A drone's power board hangs under an aluminium deck and needs a closed housing from below. Depths count from the deck's underside, positions from the board's centre.

- Board: 100 x 162 mm; its parts and screws reach 24 mm deep, its leads about 29 mm.
- Deck flanges stand 181 mm apart, beyond the board's short ends.
- On both long sides leads leave through a foam block 6 mm thick, 98 mm wide at 3 mm depth and 94 mm at 27 mm. It wants 1 mm of squeeze per side.
- A 3 mm foam frame on the deck must be pressed to 2 mm. It lies 82.5 to 89 mm from the centre beside the board's long sides, and 81.5 to 88 mm beyond its short ends.
- Four 3.5 x 32 mm thread-forming screws come down through the 2.5 mm deck at ±76, ±52 mm.
- 59 V and up to 480 A inside: the material must not feed a fire.
- Condensation must get out.
- 300 a year.

This is a deep box with notches and tall bosses, which moulding makes in one piece. PC-ABS of grade V0 puts itself out if a terminal overheats.

The box is 176 x 174 mm and 34 mm deep with 2.5 mm walls. That clears the flanges by 3.5 mm and leaves room beside the board for lugs and leads. The walls have 2 degrees of draft.

Four free-standing bosses reach the deck, 2 mm higher than the rim. They stop the screws' pull and set the foam at 2 mm, however hard the screws are driven. The screw runs free for the first 17 mm of each boss and cuts its thread below that, so the core pins can be stepped and stout.

A notch in each wall beside the board's long edges narrows downward from about 96 to 92 mm, so the foam block is squeezed as the cover goes up. A 3 mm hole in the middle of the floor drains it.

The part in FreeCAD (millimetres):

```python
"""Board cover."""

import math
import FreeCAD as App
import Part
from FreeCAD import Vector


def sin(a):
    return math.sin(math.radians(a))


def tan(a):
    return math.tan(math.radians(a))


PILOT = 2.8
WALL = 2.5
BOSS_LEAD = 17
FOAM_GAP = 2
OUTLET_PITCH = 30
COVER_W = 176
COVER_L = 174
COVER_H = 34
COVER_SCREW = (76, 52)
COVER_DRAIN = 3
DOWN = Vector(0, 0, -1)


def sketch(points, offset=0):
    """A closed outline through (x, y) or (x, y, corner radius)."""
    ends = []
    for before, here, after in zip(points[-1:] + points[:-1], points, points[1:] + points[:1]):
        p, radius = Vector(*here[:2], offset), here[2] if len(here) > 2 else 0
        if not radius:
            ends.append((p, None, p))
            continue
        a = (Vector(*before[:2], offset) - p).normalize()
        b = (Vector(*after[:2], offset) - p).normalize()
        half = math.degrees(a.getAngle(b)) / 2
        middle = p + (a + b).normalize() * (radius / sin(half) - radius)
        ends.append((p + a * (radius / tan(half)), middle, p + b * (radius / tan(half))))
    edges = []
    for (start, middle, end), following in zip(ends, ends[1:] + ends[:1]):
        if middle is not None:
            edges.append(Part.Arc(start, middle, end).toShape())
        if (following[0] - end).Length > 1e-6:
            edges.append(Part.LineSegment(end, following[0]).toShape())
    return Part.Wire(edges)


def oblong(x0, x1, y0, y1, radius=0):
    return [(x0, y0, radius), (x1, y0, radius), (x1, y1, radius), (x0, y1, radius)]


def mirrored(half):
    """A whole outline from its half on +x."""
    return half + [(-p[0], *p[1:]) for p in reversed(half)]


COVER_NOTCH = mirrored([(OUTLET_PITCH + 18, 1), (OUTLET_PITCH + 16, -26, 4)])


def stepped_pin(mouth, depth):
    """The hole of a tall boss: it clears the screw at first, and then takes its thread."""
    lead = Part.makeCone(2.4, 2.2, BOSS_LEAD, mouth, DOWN)
    thread = Part.makeCone(PILOT / 2 + 0.16, PILOT / 2 + 0.16 - depth * tan(0.5), depth, mouth, DOWN)
    return lead.fuse(thread).removeSplitter()


def cover_body(inset=0):
    depth = COVER_H - inset
    rims = []
    for z, i in ((0, inset), (-depth, inset + depth * tan(2))):
        rims.append(sketch(oblong(i - COVER_W / 2, COVER_W / 2 - i, i - COVER_L / 2, COVER_L / 2 - i, 12 - i), z))
    body = Part.makeLoft(rims, True, True)
    return body.makeFillet(4 - inset, [e for e in body.Edges if e.CenterOfMass.z < 0.01 - depth])


outer, room = cover_body(), cover_body(WALL)
cover = outer.cut(room)

notch = Part.Face(sketch(COVER_NOTCH, -COVER_W)).extrude(Vector(0, 0, 2 * COVER_W))
notch.Placement = App.Placement(Vector(0, 0, 0), App.Rotation(Vector(1, 1, 1), 120))  # x to y, y to z
cover = cover.cut(notch)

cover = cover.cut(Part.makeBox(2 * COVER_W, 2 * COVER_L, COVER_H, Vector(-COVER_W, -COVER_L, -FOAM_GAP)))
cover = cover.cut(Part.makeCylinder(COVER_DRAIN / 2, WALL, Vector(0, 0, -COVER_H)))

screws = [(x, y) for x in (-COVER_SCREW[0], COVER_SCREW[0]) for y in (-COVER_SCREW[1], COVER_SCREW[1])]
bosses = [Part.makeCone(4.1, 3.8, COVER_H - 1, Vector(x, y, 1 - COVER_H)) for x, y in screws]
cover = cover.multiFuse(bosses).removeSplitter()
for x, y in screws:
    cover = cover.cut(stepped_pin(Vector(x, y, 0), COVER_H - WALL))

result = cover
Part.show(result)
```
